- Keeps a pair of angular contact bearings in the housing of a ball screw.
- Bearings: outer rings 42 mm across, inner rings 27 mm. The outer ring stands 0.3 mm proud of the housing and must be clamped; the inner ring turns.
- A lock nut, 32 mm across, turns with the screw and passes through the plane of this part.
- Housing face: four M4 threads, 8 deep, at ±20 mm from the screw's axis both ways. The face is 66 wide and ends 30 above the axis.
- A shaft coupling begins 18 mm in front of the housing face.
- Thrust towards this part: up to 848 N.

Only the outer ring may be touched, so the part is a flat frame round the lock nut. A 36 mm hole clears the 32 mm nut by 2 mm all round and leaves a 3 mm wide band on the 42 mm ring.

The ring stands 0.3 mm proud. The plate therefore bears on it alone, and the screws' force clamps the bearings instead of ending in the housing, as long as the screws are tightened lightly.

It is 52 mm square with 5 mm corners, which leaves 6 mm from each screw's centre to the edge and stays inside the housing's face. Four M4 screws share the thrust, 848 / 4 = 212 N each on top of their preload.

The plate is too weak for M4 screws at their usual 3 N m. They pull about 4000 N each, and the two on one side act about 7 mm outside the middle of the ring's support there. Across the hole only 2 × 8 mm of plate is left, so the stress would be 2 × 4000 × 7 / (16 × 4² / 6) = 1310 MPa against a yield point of 235, and the plate would bend down onto the housing. The screws are therefore tightened to 0.3 N m only, with medium thread locker. That gives about 375 N each: 1500 N in all still clamps the bearings against the 848 N, and with the thrust on top, 587 N per screw makes 193 MPa. A fitter who tightens them as usual would bend the plate, so the program states the torque and the thread locker beside the screws' size.

S235 steel, 4 mm thick, is cut by laser and blackened. Both faces stay as rolled. Plate and screw heads together take about 8 of the 18 mm in front of the housing.

The part in FreeCAD (millimetres):

```python
"""X retainer."""

import FreeCAD as App
import Part
from FreeCAD import Vector

CLEAR = {3: 3.4, 4: 4.5, 5: 5.5, 6: 6.6, 8: 9}  # ISO 273 medium
lip = 36
retainer = 20
screw = 4  # tightened to 0.3 N m only, with medium thread locker: the usual 3 N m would bend the plate

half = retainer + screw + 2
plate = Part.makeBox(2 * half, 2 * half, screw, Vector(-half, -half, 0))
corners = [e for e in plate.Edges if abs(e.CenterOfMass.z - screw / 2) < 0.001]
plate = plate.makeFillet(5, corners)

holes = [Part.makeCylinder(lip / 2, screw + 2, Vector(0, 0, -1))]
for x in (-retainer, retainer):
    for y in (-retainer, retainer):
        holes.append(Part.makeCylinder(CLEAR[screw] / 2, screw + 2, Vector(x, y, -1)))
plate = plate.cut(holes)

result = plate
Part.show(result)
```
